Front half of a toy robot's body; 200,000 a year. Datum: floor under the middle, x left, y back, z up.

- Rear half: meets it at y 0, half-widths 25.9 at z 9, 27.4 at 20, 21.9 at 38, 12.3 at 50. Its 2 mm tapping screws enter at (±9.5, z 43.5) and (±21, z 21.4). On each side its tongue, 0.75 to 1.35 inside the skin, stands 0.8 forward of the seam from z 12 to 33.
- Base: rim at z 9, reaching y −23.8; screws rise at (±12.4, y −18.2). Their bosses bear at z 10.3, on pads 2.9 across; a lip 1.7 inside the skin reaches z 10.2.
- Neck, caught between the halves: 16.8 across in a groove from z 48.45 to 50.05.
- Arm pegs, also caught: 7 across, pivots at (±20.9, 0, 39.6) pointing outwards and 28° up. An O-ring and an 8.6 flange bear 2.4 inside the pivot, the arm's 8.2 stub 0.5 outside it.
- Button: 7.9 across, sliding along y at z 38.9.
- Switch board: front face at y −5.9, screws at (±7.8, z 37.2).

Falls from 850 mm; 70 N on an arm, up to 31 from its pivot.

Neck and pegs are caught at y 0, so I mould the half in ABS and draw it forwards: the half-round seats then open with the mould. Only the two lugs for the base's screws and a shallow recess round the neck need slides.

The wall is 1.4, which fits the neck's 1.6 groove with 0.2 to spare. The neck hole is 17.0 and the peg holes 7.2. Ramps at the seam lead each seat in behind its O-ring, so closing the body squeezes the ring. They leave 13 mm² of flat seat under each flange, so a 70 N pull straight along the pivot puts about 5.4 MPa on it. At the arm's tip the same pull pries much harder at the seat, which a test must settle.

All screws cut into 1.6 pilots. The four bosses for the rear half stand 0.8 proud of the seam, so they also locate it. The button sits in a dished bezel 10.5 across, which a finger finds easily. Two arched slots across the chest are styling.

The part in CadQuery (millimetres):

```python
"""Body front."""

import math
import cadquery as cq

FRONT = (0, -1, 0)
SIDES = (1, -1)
WALL = 1.4
DRAFT = 0.6
PLAY = 0.1
TONGUE_IN, TONGUE_H = 0.75, 0.8  # lip of the seams
PILOT = 1.6
BOSS = 4
SEAM_Z, TOP_Z, FULLNESS = 9, 50, 2.35
TRUNK = [(SEAM_Z, 25.9, 23.8), (13, 26.9, 24.4), (20, 27.4, 24.5), (25, 27, 24), (29, 26.1, 23), (33.5, 24.4, 21.7), (38, 21.9, 19.8), (42, 19.1, 17.5), (46, 15.9, 14.7), (TOP_Z, 12.3, 11.7)]
BODY_SCREWS = [(s * x, z) for x, z in ((9.5, 43.5), (21, 21.4)) for s in SIDES]
BODY_SPIGOT, BODY_LIP = 0.8, (12, 33)
CHEST_ARCS, CHEST_SLOT = [(4.7, 19.2, 21.4), (3.4, 16.2, 17.9)], 1  # half width, height of the ends and of the crown; styling, as the toy has lights and no sound
GUTTER_IN, GUTTER_OUT, GUTTER_DEPTH = 9.4, 11.2, 0.45  # the recess round the neck
BUTTON_Y, BUTTON_Z, BUTTON_TILT, BUTTON_D, BEZEL_D = -21.3, 38.9, 19, 7.9, 10.5
BUTTON_BACK, STEM_GRIP = -15, 0.9
SWITCH_OUT = 10
SWITCH_BOARD_Y = BUTTON_BACK - STEM_GRIP + SWITCH_OUT
SWITCH_SCREWS = [(s * 7.8, -1.7) for s in SIDES]  # from the switch
LUG_Z = 10.3
LUG_H = 6.4
FRONT_SCREWS = [(s * 12.4, -18.2) for s in SIDES]
NECK_GROOVE = 16.8
SHOULDER_X = 20.9
SHOULDER_Z = 39.6
SHOULDER_TILT = 28
STUB_D, COLLAR_H = 8.2, 0.5
PEG_D = 7
PEG_FLANGE = 8.6
PEG_ROOT = 0.3
SEAT_DEPTH = 2.4
SEAT_RAMP, COLLAR_RAMP = (1.5, 0.45), (1, 0.3)  # length and rise of the ramps at the seam that squeeze the O-ring as the shells close


def slope(degrees=DRAFT):
    return math.tan(math.radians(degrees))


def posts(at, points, d, length, draft=DRAFT):
    """Round bosses or core pins on a workplane, d across where they start; a negative draft narrows them."""
    cone = cq.Solid.makeCone(d / 2, d / 2 + length * slope(draft), length)
    return at.pushPoints(points).eachpoint(lambda loc: cone.moved(loc), True)


def bar(at, w, h, length):
    """A rib or block on a workplane, w by h where it starts."""
    grow = 2 * length * slope()
    return at.rect(w, h).workplane(offset=length).rect(w + grow, h + grow).loft(ruled=True)


def leaning(z, rise):
    """A level of the body half, which rises (1) or falls (-1) away from the seam by the draft."""
    return cq.Workplane(cq.Plane((0, 0, z), (1, 0, 0), (0, rise * slope(), 1)))


def section(z, w, d, mid):
    """The outline across Z at z: w to each side at y = mid, and d to the front. It leans in from mid by the draft."""
    high = d + mid
    lean = min(slope(1.5) * high, 0.6 * w)
    turns = [k * math.pi / 400 for k in range(401)]
    rise = [abs(math.sin(t)) ** (2 / FULLNESS) if 0 < k < 400 else 0 for k, t in enumerate(turns)]
    fine = [cq.Vector(-(w - lean * r) * math.copysign(abs(math.cos(t)) ** (2 / FULLNESS), math.cos(t)), mid - high * r, z) for t, r in zip(turns, rise)]
    run = [0]
    for a, b in zip(fine, fine[1:]):
        run.append(run[-1] + (b - a).Length)
    points = [fine[0]]
    for k in range(1, 12):
        s = run[-1] * k / 12
        i = sum(r <= s for r in run) - 1
        points.append(fine[i] + (fine[i + 1] - fine[i]) * ((s - run[i]) / (run[i + 1] - run[i])))
    points.append(fine[-1])
    ways = [cq.Vector(lean, -way * high, 0).normalized() * (run[-1] / 12) for way in (1, -1)]
    curve = cq.Edge.makeSpline(points, tangents=ways, parameters=list(range(13)), scale=False)
    return cq.Wire.assembleEdges([curve, cq.Edge.makeLine(fine[-1], fine[0])])


def even(rows, count):
    """Rows at even steps, on curves that pass through the given ones and never overshoot them."""
    steps = [math.hypot(b[0] - a[0], max(abs(v - u) for u, v in zip(a[1:], b[1:]))) for a, b in zip(rows, rows[1:])]
    rates = [[(v - u) / h for u, v in zip(a, b)] for a, b, h in zip(rows, rows[1:], steps)]
    slopes = [rates[0], *([2 * p * q / (p + q) if p * q > 0 else 0 for p, q in zip(a, b)] for a, b in zip(rates, rates[1:])), rates[-1]]
    out = []
    for i in range(count):
        s, k = i * sum(steps) / (count - 1), 0
        while k < len(steps) - 1 and s > steps[k]:
            s, k = s - steps[k], k + 1
        t, h = s / steps[k], steps[k]
        out.append([(1 + 2 * t) * (1 - t) ** 2 * a + t * (1 - t) ** 2 * h * p + t * t * (3 - 2 * t) * b + t * t * (t - 1) * h * q for a, b, p, q in zip(rows[k], rows[k + 1], slopes[k], slopes[k + 1])])
    return out


def laid(wall=0, count=10):
    """The rows of the trunk, or of the room one wall inside it, which runs past the open ends."""
    rows = TRUNK
    if wall:
        near = [(rows[max(k - 1, 0)], rows[min(k + 1, len(rows) - 1)]) for k in range(len(rows))]
        rows = [(r[0], *(r[i] - wall * math.hypot(1, (b[i] - a[i]) / (b[0] - a[0])) for i in (1, 2))) for r, (a, b) in zip(rows, near)]
        rows[0] = (rows[0][0] - 0.2, *rows[0][1:])
        rows[-1] = (rows[-1][0] + 0.2, *rows[-1][1:])
    return even(rows, count)


def trunk(wall=0):
    """The smooth front half of the trunk; a room reaches a little past the seam."""
    mid = 0.3 if wall else 0
    return cq.Workplane(obj=cq.Solid.makeLoft([section(z, w, d, mid) for z, w, d in laid(wall)]))


def body_seam(inset, more=0):
    rows = laid(inset, count=120)
    heights = [BODY_LIP[0] - more + (BODY_LIP[1] - BODY_LIP[0] + 2 * more) * k / 6 for k in range(7)]
    return [(next(r[1] for r in rows if r[0] > z), z) for z in heights]


def chest_slot(half, ends, top):
    """A slot with round ends along an arc."""
    sag, t = top - ends, CHEST_SLOT / 2
    radius = (half**2 + sag**2) / (2 * sag)
    u, v = t * half / radius, t * (radius - sag) / radius
    return (
        cq.Workplane("XZ", origin=(0, -20, 0))
        .moveTo(-half - u, ends + v)
        .threePointArc((0, top + t), (half + u, ends + v))
        .threePointArc((half + v, ends - u), (half - u, ends - v))
        .threePointArc((0, top - t), (-half + u, ends - v))
        .threePointArc((-half - v, ends - u), (-half - u, ends + v))
        .close()
        .extrude(6)
    )


# x runs down the flipper, z outward along its pivot
tilt = math.radians(SHOULDER_TILT)
SHOULDER = cq.Plane((SHOULDER_X, 0, SHOULDER_Z), (math.sin(tilt), 0, -math.cos(tilt)), (math.cos(tilt), 0, math.sin(tilt)))

switch = cq.Workplane("XZ", origin=(0, SWITCH_BOARD_Y, BUTTON_Z))
seam = cq.Workplane("XZ", origin=(0, BODY_SPIGOT, 0))

bezel = (
    cq.Workplane("XZ")
    .moveTo(0, -5.2)
    .lineTo(0, -0.3)
    .lineTo(BUTTON_D / 2, -0.3)
    .lineTo(BEZEL_D / 2 - 0.3, 0)
    .lineTo(BEZEL_D / 2, -0.15)
    .radiusArc((BEZEL_D / 2 + 5.2, -5.2), -11)
    .close()
    .revolve(360, (0, 0, 0), (0, 1, 0))
    .rotate((0, 0, 0), (1, 0, 0), 90 - BUTTON_TILT)
    .translate((0, BUTTON_Y, BUTTON_Z))
)

# The inside of the body half, with the seats of the shoulders and the lugs for the base
room = trunk(WALL).cut(leaning(TOP_Z - WALL, -1).rect(80, 80).extrude(5))
seat_at = cq.Workplane(cq.Plane(SHOULDER.toWorldCoords((0, 1, 2 - SEAT_DEPTH)), SHOULDER.xDir, FRONT))
seat = bar(seat_at, PEG_FLANGE + 1.2, 4, 16)
room = room.cut(seat).cut(seat.mirror("YZ"))
for x, y in FRONT_SCREWS:
    lug_at = cq.Workplane("XZ", origin=(x, y + (BOSS + 0.2) / 2, LUG_Z + LUG_H / 2))
    room = room.cut(bar(lug_at, BOSS + 0.2, LUG_H - 0.04, 9))
room = room.cut(posts(switch, SWITCH_SCREWS, BOSS, 22)).cut(posts(seam, BODY_SCREWS, BOSS, 22))

collar_r = STUB_D / 2 + 0.2
collar = (
    cq.Workplane(SHOULDER)
    .workplane(offset=-1.5)
    .moveTo(-collar_r, 0)
    .threePointArc((0, -collar_r), (collar_r, 0))
    .close()
    .extrude(1.5 + COLLAR_H)
)

front = (
    trunk()
    .union(bezel)
    .union(collar)
    .union(collar.mirror("YZ"))
    .cut(room)
    .cut(leaning(TOP_Z - 0.01, -1).rect(80, 80).extrude(5))
    .cut(leaning(SEAM_Z + 0.02, 1).rect(80, 80).extrude(-5))
)

# neck
front = front.cut(cq.Workplane("XY", origin=(0, 0, TOP_Z - WALL - 0.2)).circle(NECK_GROOVE / 2 + PLAY).extrude(3))
floor, high = TOP_Z - GUTTER_DEPTH, TOP_Z + GUTTER_DEPTH
gutter = (
    cq.Workplane("XZ")
    .polyline([(GUTTER_IN - 0.2, high), (GUTTER_IN + 0.2, floor), (GUTTER_OUT - 0.2, floor), (GUTTER_OUT + 0.2, high)])
    .close()
    .revolve(360, (0, 0, 0), (0, 1, 0))
)
front = front.cut(gutter)

# shoulders
peg = cq.Workplane(SHOULDER).circle(PEG_D / 2 + PLAY).extrude(SEAT_DEPTH + 0.5, both=True)
root = posts(cq.Workplane(SHOULDER), [(0, 0, COLLAR_H - PEG_ROOT)], PEG_D, PEG_ROOT, 45)
front = front.cut(peg).cut(peg.mirror("YZ")).cut(root).cut(root.mirror("YZ"))

# What the body half gives up at the seam of each shoulder, so that seat and collar slip in between the O-ring and the stub
for face, way, (length, rise), half in ((-SEAT_DEPTH, 1, SEAT_RAMP, PEG_FLANGE / 2 + 0.4), (COLLAR_H, -1, COLLAR_RAMP, STUB_D / 2 + 0.3)):
    ramp = (
        cq.Workplane(cq.Plane(SHOULDER.origin, (0, 1, 0), SHOULDER.xDir))
        .polyline([(0, face + way * rise), (-2 * length, face - way * rise), (0, face - way * rise)])
        .close()
        .extrude(half, both=True)
    )
    front = front.cut(ramp).cut(ramp.mirror("YZ"))

# screws
front = front.cut(posts(cq.Workplane("XY", origin=(0, 0, LUG_Z - 0.1)), FRONT_SCREWS, PILOT, LUG_H + 0.3, -DRAFT))
front = front.union(posts(seam, BODY_SCREWS, BOSS, BODY_SPIGOT))
for at, screws, depth in ((switch, SWITCH_SCREWS, 9.5), (seam, BODY_SCREWS[:2], 12), (seam, BODY_SCREWS[2:], 14)):
    front = front.cut(posts(at, screws, PILOT, depth, -DRAFT))

# button and chest
front = front.cut(posts(cq.Workplane("XZ", origin=(0, BUTTON_BACK + 1, BUTTON_Z)), [(0, 0)], BUTTON_D + 0.4, 10, -DRAFT))
for half, ends, top in CHEST_ARCS:
    front = front.cut(chest_slot(half, ends, top))

# A strip of the seam between two lines of (x, z), standing toward the front
outer, inner = body_seam(TONGUE_IN - PLAY, 0.2), body_seam(WALL + 0.5, 0.2)
lip = cq.Workplane("XZ").spline(outer).lineTo(*inner[-1]).spline(inner[::-1]).close().extrude(TONGUE_H + PLAY)
front = front.cut(lip).cut(lip.mirror("YZ"))

result = front
```
